Design the part that shields the wrist leads from the grease in a robot's forearm drive. It turns with the forearm, ±180° at up to 180°/s.

Measured back from the front face of the drive's output:
- 0 to 38 mm: a 35 mm bore in the output, which has to carry the part;
- 40 to 90 mm: a gear with a 38 mm bore, turning much faster;
- 90.5 to 97.5 mm: a fixed lip seal for a 35 mm shaft;
- 99 mm: a fixed face.

A fixed plastic liner, 30 mm outside, runs right through the middle and must not be rubbed. The part is fitted from the front. Nothing but its own weight and the seal's drag loads it. Yearly need: 200.

The tube is squeezed between a 30 mm liner and a 35 mm seal, so it has to be thin and stiff: drawn steel tube, C45, with a 31 mm bore that stays as delivered. That leaves 0.5 mm round the liner and a wall of 2 mm.

The outside is 34.96 mm from the collar to the taper at the rear end. At the front it is bonded into the output's bore with retaining compound; further back it clears the fast gear by 1.5 mm. A 48 mm collar, 5 mm thick, sets its depth against the output's front face. The total length is 103 mm, so it passes the seal's lip and ends 1 mm short of the fixed face.

The seal's track is ground. It isn't hardened, because the surface moves at only π × 35 mm × 0.5 rev/s = 55 mm/s. The rear end has a smooth taper down to 32 mm, 3.2 mm long at 25° to the axis, to spread the lip as the tube enters. A 0.8 mm chamfer would be too small: it comes down to 33.4 mm, where a seal for a 35 mm shaft needs about 32 mm, so the edge could cut the lip or turn it over. Once the tube is in, the taper lies behind the lip, which sits in the front half of the seal and runs on the full 34.96 mm. The bore's rear edge is broken by only 0.2 mm, against 0.5 mm at the front, so that 0.3 mm of flat end is left and no knife edge.

The model, in FreeCAD:

```python
"""J4 pipe. z = 0 is the front of its collar, 5 mm ahead of the output's front face, and z runs toward the rear."""

import math
import FreeCAD as App
import Part
from FreeCAD import Vector

PLAY = 0.04
TAPER = (32, 3.2)  # diameter at the rear end, and length: it spreads the seal's lip
REAR_BREAK = 0.2  # of the bore's edge inside the taper, so that no knife edge is left
J4_NOSE_X = 304
J4_WALL_X = 198
J4_PIPE, J4_PIPE_X = (35, 31, 48), (J4_WALL_X + 8, J4_NOSE_X + 5)


def broken(points):
    """The profile with a chamfer at each point that has a third number."""
    out = []
    for before, (r, w, *edge), after in zip([points[-1], *points], points, [*points[1:], points[0]]):
        if edge:
            for n in (before, after):
                t = edge[0] / math.dist(n[:2], (r, w))
                out.append((r + t * (n[0] - r), w + t * (n[1] - w)))
        else:
            out.append((r, w))
    return out


def turn(outside, inside):
    """Revolves the outline, both sides given from the low end up."""
    points = [Vector(r, 0, w) for r, w in broken([*outside, *inside[::-1]])]
    half = Part.Face(Part.makePolygon([*points, points[0]]))
    return half.revolve(Vector(0, 0, 0), Vector(0, 0, 1), 360)


def pipe_outline(pipe, length, mouth):
    """A collar, a seat that is bonded into the reducer's carrier, and a taper for the seal; the mouths are broken for the liner."""
    d, bore, collar = pipe
    outside = [(collar / 2, 0, 0.5), (collar / 2, 5, 0.5), ((d - PLAY) / 2, 5)]
    return [*outside, (outside[-1][0], length - TAPER[1]), (TAPER[0] / 2, length)], [(bore / 2, 0, mouth), (bore / 2, length, REAR_BREAK)]


J4_PIPE_OUTLINE = pipe_outline(J4_PIPE, J4_PIPE_X[1] - J4_PIPE_X[0], 0.5)

result = turn(*J4_PIPE_OUTLINE)
Part.show(result)
```
